Hold a small flanged ball bearing in its housing, without rattle, so that a gripper's lead screw can't move endwise.

All sizes are from the bearing's axis. The flange is 17 mm across and sits in a recess of 17.4 mm. Its outer face stands 0.1 mm proud of the housing's wall, nominally. Two M2 threads in the wall lie opposite each other at a radius of 10.7 mm, on a line 60° from the direction in which the fingers point. The wall is the floor of a bay, whose rounded corner comes within 2.5 mm of one thread's axis. The turning parts in the middle are a shim ring 12 mm across and a circlip, both just outside the bearing; they must stay clear.

The two jaws' thrusts normally cancel in the screw. If one jaw alone meets something fixed, up to 190 N can press the bearing outward. The bearing stays in for life, in dry air up to 55 °C. One to a gripper, 1,000 grippers a year.

The flange standing 0.1 mm proud is useful: a flat plate screwed to the wall must bend over it, and so presses on it without a shim. The plate has to stay elastic while doing that for years, which is why I choose spring steel, 1.2 mm thick.

It is a ring with two ears. The bore of 13.2 mm clears the turning shim by 0.6 mm all round, and still covers the flange by 1.9 mm. The outside is 17.6 mm, just over the recess. The ears have a 2.3 mm radius round 2.2 mm screw holes, which leaves 0.2 mm to the bay's corner, and join the ring with 1.5 mm fillets, as that is where the plate bends.

A flat profile in hard strip suits the laser: it needs no die and no hardening afterwards. Tumbling takes off the burrs, and the piece is blackened.

The part in OpenSCAD (millimetres):

```openscad
// Bearing retainer.

$fn = 96;

CLEAR = 2.2;  // M2 clearance hole
STOP_T = 1.2;
RETAINER_D = 17.6;
RETAINER_BORE = 13.2;
RETAINER_EAR = 2.3;
RETAINER_ARM = 10.7;
RETAINER_TURN = 60;
RETAINER_FILLET = 1.5;

eps = 0.01;

module at_ears() {
    for (a = [0, 180])
        rotate(RETAINER_TURN + a)
            translate([RETAINER_ARM, 0])
                children();
}

module retainer_outline() {
    difference() {
        // Round the inner corners where the ears meet the disc
        offset(r = -RETAINER_FILLET)
            offset(delta = RETAINER_FILLET)
                union() {
                    circle(d = RETAINER_D);
                    hull()
                        at_ears() circle(r = RETAINER_EAR);
                }
        circle(d = RETAINER_BORE);
        at_ears() circle(d = CLEAR);
    }
}

linear_extrude(STOP_T)
    retainer_outline();
```
